This is the wheel body of a robot without any other suspension; it is dropped from 3 m.

- Datum: the tread's middle plane; outboard is positive.
- Axle: hexagon 13.9 mm across flats, from -5.5 to +9.5 mm. The wheel stands against the axle's collar, 18 mm across, which ends at -5.5 mm.
- A fixed bearing nose, 30 mm across, reaches out to -6.5 mm.
- Tyre: rubber, 150 mm outside and 42 mm wide, moulded on. Its foot is 13 mm wide at a radius of 52.5 mm and must not tear off.
- A hub cap, 44 mm across, seats at +10 mm with two 2.9 mm tapping screws, 15 mm either side of the axis. Under it a flat latch slides on the wheel's face. The latch's spring, 4.5 mm across, lies between 9 and 20 mm from the axis, its centre line 0.8 mm above that face. It lies at right angles to the line of the screws and is slid onto the latch's 4 mm tongue from outside, which takes room out to 24.5 mm.
- Each wheel with its tyre takes up 37.5 J within 33 mm, at no more than 2,400 N. Drive torque reaches 2.9 N m.
- Mud, water, frost. 400 a year.

The wheel has to be the spring, so I mould it in a polyester elastomer, stiff enough to drive and able to bow and recover. Twelve straight spokes, 3.8 mm thick at the outer face, join the hub to a rim 2.3 to 2.8 mm thick. In a landing the rim flattens and the spokes under it bow aside. The elastomer stiffens in frost, and the force can then pass 2,400 N. So both the energy they take and the force must be proved by a drop test, warm and in frost.

The back is dished, 48 mm wide narrowing to 38, so the bearing nose reaches inside and the axle's overhang stays short. The hexagon socket is 14.1 mm, with a lead-in at the back.

A rib round the rim, 4.5 mm high with 24 holes, lets the rubber close through it, so the tyre doesn't rely on bonding alone.

A 2.8 mm disc carries cap and latch; a shallow bed takes the spring. At 400 a year a mould pays. Rim, spokes and hub have about 1 degree of draft.

The model, in CadQuery:

```python
"""Wheel centre. The robot's only suspension: in a landing the rim flattens and the spokes under it bow aside."""

import math
import cadquery as cq

TRACK = 268
WHEEL_X = TRACK / 2
PILOT_D = 2.3
SLIDE_PLAY = 0.35
HEX_X = 128.5
RING_R, RING_T, RING_W, SPOKES, SPOKE_T, DRAFT = 52.5, 3, 28, 12, 3.8, math.tan(math.radians(1))
RIB_H, RIB_T, RIB_HOLES, RIB_HOLE_D = 4.5, 2.4, 24, 2.2  # the tyre's foot closes round this rib and through its holes
HUB_FACE, HUB_BACK, WHEEL_HUB_D, DISC_D, DISC_T, SOCKET_AF = 10, HEX_X - WHEEL_X, 23, 44, 2.8, 14.1
DISH_D = (38, 48)  # the spokes are dished over the nose of the bearing seat
CAP_HOLES = [(0, -15), (0, 15)]
LATCH_HEEL = -9
LATCH_TONGUE = (4, 2.2)
WHEEL_SPRING_D = 4.5
WHEEL_SPRING_L = 11


def hexagon_d(flats):
    """Diameter over the corners of a hexagon."""
    return 2 * flats / math.sqrt(3)


def turned(profile):
    """A solid about Z through (diameter, z)."""
    return cq.Workplane("XZ").polyline([(d / 2, z) for d, z in profile]).close().revolve(360, (0, 0), (0, 1))


def ring_radius(z):
    """The wheel centre's rim, drafted both ways from its rib."""
    return RING_R - abs(z) * DRAFT


def rim_rib():
    return (
        cq.Workplane("XY", origin=(0, 0, -RIB_T / 2))
        .circle(RING_R + RIB_H)
        .circle(RING_R - RING_T / 2)
        .polarArray(RING_R + RIB_H / 2, 180 / RIB_HOLES, 360, RIB_HOLES)
        .circle(RIB_HOLE_D / 2)
        .extrude(RIB_T)
    )


SPRING_BED_DEPTH, CAP_HOLE_Z = 1.7, 1.8
SPRING_BED = (LATCH_HEEL - LATCH_TONGUE[0] - WHEEL_SPRING_L - 1, LATCH_HEEL + 0.2)

back, front = -RING_W / 2, RING_W / 2
lean = (HUB_FACE - back) * DRAFT

centre = turned(
    [(2 * ring_radius(z), z) for z in (back, 0, front)]
    + [(2 * (RING_R - RING_T + abs(z - HUB_FACE) * DRAFT), z) for z in (front, HUB_FACE, back)]
).union(rim_rib())

hub = turned([
    (0, back),
    (WHEEL_HUB_D - 2 * lean, back),
    (WHEEL_HUB_D, HUB_FACE - DISC_T),
    (DISC_D - 0.2, HUB_FACE - DISC_T),
    (DISC_D, HUB_FACE),
    (0, HUB_FACE),
])

spoke_start = WHEEL_HUB_D / 2 - 1.5
spoke = (
    cq.Workplane("YZ", origin=(spoke_start, 0, 0))
    .polyline([(lean - SPOKE_T / 2, back), (SPOKE_T / 2 - lean, back), (SPOKE_T / 2, HUB_FACE), (-SPOKE_T / 2, HUB_FACE)])
    .close()
    .extrude(RING_R - RING_T / 2 - spoke_start)
)
for k in range(SPOKES):
    hub = hub.union(spoke.rotate((0, 0, 0), (0, 0, 1), 360 * k / SPOKES))
centre = centre.union(hub)

centre = centre.cut(turned([(0, back), (DISH_D[1], back), (DISH_D[0], HUB_BACK), (0, HUB_BACK)]))

for x, y in CAP_HOLES:
    centre = centre.union(cq.Workplane(obj=cq.Solid.makeCone(2.9, 3.1, HUB_FACE - 1, cq.Vector(x, y, 0))))
centre = centre.cut(
    cq.Workplane("XY", origin=(0, 0, CAP_HOLE_Z)).pushPoints(CAP_HOLES).circle(PILOT_D / 2).extrude(HUB_FACE - CAP_HOLE_Z)
)

socket = cq.Workplane("XY", origin=(0, 0, back)).polygon(6, hexagon_d(SOCKET_AF)).extrude(HUB_FACE - back)
socket_mouth = (
    cq.Workplane("XY", origin=(0, 0, HUB_BACK))
    .polygon(6, hexagon_d(SOCKET_AF + 0.8))
    .workplane(offset=1)
    .polygon(6, hexagon_d(SOCKET_AF))
    .loft()
)
centre = centre.cut(socket).cut(socket_mouth)

spring_bed = (
    cq.Workplane("XY", origin=(sum(SPRING_BED) / 2, 0, HUB_FACE - SPRING_BED_DEPTH))
    .rect(SPRING_BED[1] - SPRING_BED[0], WHEEL_SPRING_D + 2 * SLIDE_PLAY)
    .extrude(SPRING_BED_DEPTH)
)
result = centre.cut(spring_bed)
```
